A camera carrier has a top and a bottom bar of 40 mm square tube. Assemblies on each bar are bolted through to this part underneath, which squeezes the bar between them. Datum: centre of the bar's underside, x along the bar.

- The coated tube may be up to 0.5 mm oversize.
- Four M6 bolts come down beside the bar at x = ±30, y = ±28.
- A 4 mm dowel at x = 30 enters the bar and fixes the position.
- The bar has a 32 mm hole in its middle. At the bottom bar a 30 mm shaft turns there, sealed by a 30 x 40 x 7 mm ring.
- Also there, two safety claws bolt to vertical faces at x = ±40, each with two M5 screws 24 mm apart, 5 mm below the bar. They must catch a 12 kg head; allow 600 N for the shock.
- Rain from outside. Two per carrier, 40 a year; one pattern for both places is preferred.

One milled 6061-T6 block serves both bars; at the top the seal seat and claw threads stay empty.

The block is 80 x 76 mm, so its ends form the claw faces at x = ±40 and there is metal round the outer bolts. A slot 40.5 mm wide and 8 mm deep takes the bar with its coat and stops it from turning. The M6 threads run through the full 18 mm beside the slot, so no nuts are needed.

The floor under the bar is 10 mm thick. It holds the 7 mm seal in a 40 mm seat from below, and leaves a 3 mm lip with a 32 mm hole above it. The claws' M5 threads enter the floor at half its height and run 12 mm deep. At 600 N, four screws carry 150 N each in shear, which is little for M5. The dowel is pressed into the floor, and the four outer corners have a 10 mm radius.

The model, in FreeCAD:

```python
"""Saddle."""

import FreeCAD as App
import Part
from FreeCAD import Vector

LEAD = 0.5
PRESS = 0.02
TUBE_PLAY = 0.5  # what an extruded tube strays, with its powder coat
PITCH = {3: 0.5, 4: 0.7, 5: 0.8, 6: 1, 8: 1.25}
LOCATOR_D = 4
TUBE = 40
BAR_HOLE = 32
SADDLE, SADDLE_SLOT, SADDLE_FLOOR, SADDLE_BOLTS, SADDLE_PIN_X = (80, 76), 8, 10, (60, 56), 30
SEAL = (30, 40, 7)
CLAW_SCREWS = 24
UP, DOWN = Vector(0, 0, 1), Vector(0, 0, -1)
SIDES = (-1, 1)


def grid(across, along, z):
    return [Vector(i * across / 2, j * along / 2, z) for i in SIDES for j in SIDES]


def slab(across, along, z0, z1, r=0):
    box = Part.makeBox(across, along, z1 - z0, Vector(-across / 2, -along / 2, z0))
    if r:
        upright = [e for e in box.Edges if e.BoundBox.ZLength > (z1 - z0) / 2]
        box = box.makeFillet(r, upright)
    return box


def bore(part, points, into, d, depth, lead=0):
    """Holes that run from each point in the direction into."""
    for point in points:
        part = part.cut(Part.makeCylinder(d / 2, depth, point, into))
        if lead:
            part = part.cut(Part.makeCone(d / 2 + lead, d / 2, lead, point, into))
    return part


def tapped(part, points, into, size, depth):
    """Blind threads, with the core hole three pitches deeper."""
    part = bore(part, points, into, size, depth)
    return bore(part, points, into, round(size - PITCH[size], 1), depth + 3 * PITCH[size])


saddle = slab(*SADDLE, -SADDLE_FLOOR, SADDLE_SLOT, r=10)
saddle = saddle.cut(slab(SADDLE[0], TUBE + TUBE_PLAY, 0, SADDLE_SLOT))
saddle = bore(saddle, [Vector(0, 0, 0)], DOWN, BAR_HOLE, SADDLE_FLOOR)
saddle = bore(saddle, [Vector(0, 0, -SADDLE_FLOOR)], UP, SEAL[1], SEAL[2], LEAD)
saddle = bore(saddle, grid(*SADDLE_BOLTS, SADDLE_SLOT), DOWN, 6, SADDLE_SLOT + SADDLE_FLOOR)
saddle = bore(saddle, [Vector(SADDLE_PIN_X, 0, 0)], DOWN, LOCATOR_D - PRESS, SADDLE_FLOOR, LEAD)
for s in SIDES:
    claw_seats = [Vector(s * SADDLE[0] / 2, j * CLAW_SCREWS / 2, -SADDLE_FLOOR / 2) for j in SIDES]
    saddle = tapped(saddle, claw_seats, Vector(-s, 0, 0), 5, 12)

result = saddle.removeSplitter()
Part.show(result)
```
